Needed: 8,000 small stops a year for the suspension arms of a tracked robot. Each is fixed in an arm and runs in a curved slot of the frame plate beside it. The slot's two ends limit the arm's swing.

Measured inward from the arm's inner face:
- frame plate from 1.58 to 3.48 mm
- slot 5.6 mm wide, its ends placed for a round contact of 5.0 mm

The arm is 1.9 mm thick aluminium with a reamed 4.00 mm hole, 14 mm from its pivot. Nothing may stand more than 1 mm proud of the arm's outer face. The stop takes up to 17 N at the slot's end, many times an hour, on dry floors and grass.

This is a headed pin: a thick end for the slot and a thinner shank for the arm. Cold heading forms both from wire in one blow with hardly any waste, which suits 8,000 a year. Stainless 304 heads well and needs only passivating.

The head is 5 mm across, so it has 0.3 mm of play on each side of the slot. It is 3.7 mm long and ends 0.2 mm beyond the frame's far face, so the whole sheet thickness meets it.

The shank measures 4.05 mm over its rolled knurl and is pressed into the 4.00 mm hole until the shoulder seats. A tapered tip starts it straight and stands 0.3 mm out of the arm.

At the stop, 17 N acts about 2.5 mm from the shoulder: 43 N mm, or 7 MPa in the shank. Strength is not the limit; the fit is.

The part in CadQuery (millimetres):

```python
"""Arm pin. The shoulder, against the arm's inner face, at z = 0."""

import cadquery as cq

SHEET = 1.9  # the stock nearest 2 mm
LEAD_IN = 0.3
STOP_D = 5
STOP_L = 3.7
ARM_PIN_HOLE, ARM_PIN_TIGHT, ARM_PIN_EDGE = 4, 0.05, 0.2  # a knurled press fit


def arm_pin_profile():
    """(radius, z) from the stop's end round to the tip."""
    stop, shank, edge = STOP_D / 2, (ARM_PIN_HOLE + ARM_PIN_TIGHT) / 2, ARM_PIN_EDGE
    return [(0, -STOP_L), (stop - edge, -STOP_L), (stop, edge - STOP_L), (stop, 0), (shank, 0), (shank, SHEET), (shank - edge, SHEET + LEAD_IN), (0, SHEET + LEAD_IN)]


result = cq.Workplane("XZ").polyline(arm_pin_profile()).close().revolve(360, (0, 0), (0, 1))
```
